Between the middle lamp of a pendant and the frame above it there is a gap to fill. Below is the top face of a ring, 18 mm across with a 10.2 mm hole. Above, 26.95 mm higher, is the flat foot of a hub, also 18 mm across. An M10 threaded tube runs up the centre from one to the other and carries the lamp's weight.

The part keeps the two faces apart and hides the thread. When the nuts are tightened it is squeezed; allow 1 kN. It hangs in plain sight, and the frame's long stem, 14 mm in diameter, continues the same line above the hub. 1,500 a year, for dry rooms.

The threaded tube does the carrying, so this is only a strut and a cover. A plain sawn tube of mild steel is enough, tumbled to take off the burrs and then brass-plated.

I make it 14 mm across to continue the line of the long stem. On the 18 mm faces that leaves a 2 mm ledge all round, so a small offset doesn't show as an overhang.

A 1.5 mm wall gives an 11 mm bore. The M10 thread passes with 0.5 mm a side, which keeps the tube near the centre without any turned register. Squeezed with 1 kN, its end faces carry 1,000 / 59 mm² = 17 MPa.

The length is the gap itself, 26.95 mm. Both ends are square, because they set how straight the lamp's cap sits.

The part in FreeCAD (millimetres):

```python
"""Short stem."""

import FreeCAD as App
import Part
from FreeCAD import Vector

LOWER_HUB_Z = 320
NUT_H = 4
LOCK_T = 1
SHADE_H = 140
PAD_T = 2
SQUEEZE = 0.5
BARREL_H = 23
HOLDER_H = 55
HICKEY_H = 29
SHELL_T, CAP_T = 1, 0.6  # canopy and housings; bowls, lids and cones
BOWL = [(37.5, 0, 1.6), (37.5, 14, 2.4), (45.7, 18.5, 10), (45.7, 30)]
CONE = [(12.5, 0, 1.6), (19, 7.5, 30), (24, 16, 3), (24, 19.5)]
LID_SEAT = 21.25
STEM_D, STEM_WALL = 14, 1.5
RING_H = 8
PAD_GAP = PAD_T - SQUEEZE
HOLDER_Z = SHADE_H + PAD_GAP - BARREL_H
HOLDER_TOP = HOLDER_Z + HOLDER_H
HICKEY_Z = HOLDER_TOP + NUT_H
HEAD_Z = HICKEY_Z + HICKEY_H + NUT_H + LOCK_T
BOWL_Z = HEAD_Z + SHELL_T + CAP_T
LID_Z = BOWL_Z + BOWL[-1][1] + LID_SEAT
CONE_Z = LID_Z + CAP_T + CONE[-1][1]
RING_Z = CONE_Z + CAP_T
FINIAL_Z = RING_Z + RING_H
SHORT_STEM = LOWER_HUB_Z - FINIAL_Z
outside = STEM_D
bore = STEM_D - 2 * STEM_WALL
height = SHORT_STEM

tube = Part.makeCylinder(outside / 2, height).cut(Part.makeCylinder(bore / 2, height))

result = tube
Part.show(result)
```
